- Joins one hinge of a snake robot to the next actuator. 72 a year.
- Datum: the hinge axis is z, x runs aft, z = 0 is mid-body.
- Driven disc: 20.5 mm across, face at z = 19. Opposite it is a free-running disc, face at z = −19, which can float outward by 0.3 mm. Each has eight M2 threads on a 16 mm circle, the first on the x axis. No screw may enter deeper than 2 mm.
- Next actuator: flat end at x = 34.75, with M2.5 threads 4 mm deep at y ±6, z ±8.
- A ball of 28 mm radius, cut flat at z ±17, swings ±90° inside.
- Wires sweep across both ends of the axis, from z = 21.1 and z = −21.4 outward.
- On the driven side, skin pressed by a rung needs a seat at z = 21, x 4 to 10, 9 to 11 mm either side of the x axis.
- Load: 4 N m about z, the robot's weight of 53 N, and at the tail the cable's pull of 100 N along x.

Two discs and a flat end ask for a U. I mill it from solid 7075-T6, since sheet of this alloy would crack in so tight a bend. Arms and web are 2 mm thick, and a 4 mm cutter leaves the 2 mm radius inside the corners.

The arms stand 38.3 mm apart over discs of 38 mm, so the fork slides on with 0.3 mm to spare. Bevels of 20° lead the tips over. The screws then draw the floating disc out to its arm.

All screws are countersunk, which centres the fork and lets the wires sweep over the hubs. Eight hold the driven disc, four the free one and four the web. An M2×4 through a 2 mm arm enters 2 mm, which leaves nothing to spare. Such screws may be 0.24 mm too long, so gauge them and grind any over 3.9 mm back to that.

Hubs are 22 mm wide and arms 18 mm. On the driven side the full width runs on to x = 10 as the skin's seat. At 4 N m the driven arm sees 37 MPa in its plane. The cable's pull puts 50 N on each arm, 12 mm from the web's screws, which bends the web at 83 MPa at most.

The twist at the driven arm's corner into the web decides the alloy: 4 N m gives 179 MPa of shear for a free strip. Bent from 5052-H32 sheet, which yields in shear at about 110 MPa, the fork would begin to twist for good at about 2.5 N m and miss the 4 N m. 7075-T6 yields in shear at about 290 MPa, 1.6 times what the corner sees. The corner still has to be tested.

CAD program (build123d, mm):

```python
"""Fork. A U milled from solid 7075-T6: its arms lie on horn and idler, its web on the far end of the next servo."""

import math
from build123d import *

LINK = 70
FAR = 200  # length of a cut that goes through everything
M2, M25 = 2, 2.5
CLEAR = {M2: 2.4, M25: 2.9}
FLAT_HEAD = {M2: (4.5, 1.3), M25: (5.6, 1.5)}  # ISO 10642: diameter, key
SERVO_L = 46.5
SERVO_NOSE = 11.25
SERVO_TAIL = SERVO_L - SERVO_NOSE
END_HOLES = (16, 12)  # across, along the shaft
HORN_PCD = 16
HORN_HOLES = 8
HORN_SPAN = 38  # over horn and idler
SERVO_END = LINK - SERVO_TAIL  # the far end, in the link's frame
FORK_T, FORK_CORNER_R = 2, 2  # the radius is inside the corners, for a 4 mm cutter
FORK_W, FORK_WAIST = 22, 18  # across hubs and web, and across arms and corners
WEB_SHOULDER = (13, 15)  # where the web narrows to the arms
HUB_SHOULDER = (10, 12)  # where the horn's hub narrows to its arm; skin pressed by a rung bears on these shoulders
FORK_PLAY = 0.3  # the fork slides on with this clearance; then its screws draw the idler, which floats on its stub, out to the arm
FORK_BEVEL, FORK_BEVEL_ANGLE = 0.4, 20  # leads the arms' tips over horn and idler
HORN_ARM = HORN_SPAN / 2 + FORK_T  # the arms' outer faces
IDLER_ARM = HORN_ARM + FORK_PLAY


def about(half):
    return -half, half


def both_sides(half):
    """An outline from its points on one side of the spine."""
    return [*half, *((x, -y) for x, y in reversed(half))]


def facing(at, along):
    """The place of a screw, insert or hole, and the direction of its axis."""
    return Plane(at, z_dir=along).location


def cut_countersinks(places, thread_d, depth):
    with Locations(*places):
        CounterSinkHole(CLEAR[thread_d] / 2, FLAT_HEAD[thread_d][0] / 2, depth, 90)


def arm_outline(play=0):
    """An arm of the fork, seen along its axis."""
    with BuildSketch() as outline:
        Rectangle(SERVO_END + play, FORK_WAIST + 2 * play, align=(Align.MIN, Align.CENTER))
        Circle(FORK_W / 2 + play)
    return outline.sketch


def shoulder_outline(play=0):
    """The shoulders behind the horn's hub, seen along its axis."""
    with BuildSketch() as outline:
        full, waist = FORK_W / 2 + play, FORK_WAIST / 2 + play
        Polygon(*both_sides([(HUB_SHOULDER[1] + play, waist), (HUB_SHOULDER[0] + play, full), (0, full)]), align=None)
    return outline.sketch


HORN_TAPS = [(HORN_PCD / 2 * math.cos(a), HORN_PCD / 2 * math.sin(a)) for a in (math.tau * k / HORN_HOLES for k in range(HORN_HOLES))]
HORN_SCREWS = [Pos(x, y, HORN_ARM) for x, y in HORN_TAPS]
IDLER_SCREWS = [facing((x, y, -IDLER_ARM), (0, 0, -1)) for x, y in HORN_TAPS[1::2]]
WEB_SCREWS = [facing((SERVO_END - FORK_T, y, z), (-1, 0, 0)) for y in about(END_HOLES[1] / 2) for z in about(END_HOLES[0] / 2)]

with BuildPart() as fork:
    with BuildSketch(Plane.XZ):
        for inset, mode in ((0, Mode.ADD), (FORK_T, Mode.SUBTRACT)):
            with Locations((SERVO_END - inset, -FORK_PLAY / 2)):
                RectangleRounded(FAR, HORN_ARM + IDLER_ARM - 2 * inset, FORK_CORNER_R + FORK_T - inset, align=(Align.MAX, Align.CENTER), mode=mode)
    extrude(amount=FORK_W, both=True)
    with BuildPart(mode=Mode.INTERSECT):  # the arms, the horn's shoulders, and the wider web
        extrude(arm_outline(), amount=FAR, both=True)
        extrude(shoulder_outline(), amount=FAR)
        with BuildSketch(Plane.YZ.offset(SERVO_END)):
            Rectangle(FORK_W, 2 * WEB_SHOULDER[1])
            chamfer(vertices(), WEB_SHOULDER[1] - WEB_SHOULDER[0])
        extrude(amount=-FORK_T)
    with BuildSketch(Plane.XZ):
        tip, run = -FORK_W / 2, FORK_BEVEL / math.tan(math.radians(FORK_BEVEL_ANGLE))
        horn, idler = HORN_ARM - FORK_T, FORK_T - IDLER_ARM
        Polygon((tip, idler - FORK_BEVEL), (tip + run, idler), (tip + run, horn), (tip, horn + FORK_BEVEL), align=None)
    extrude(amount=FORK_W, both=True, mode=Mode.SUBTRACT)
    cut_countersinks(HORN_SCREWS + IDLER_SCREWS, M2, FORK_T)
    cut_countersinks(WEB_SCREWS, M25, FORK_T)

result = fork.part
```
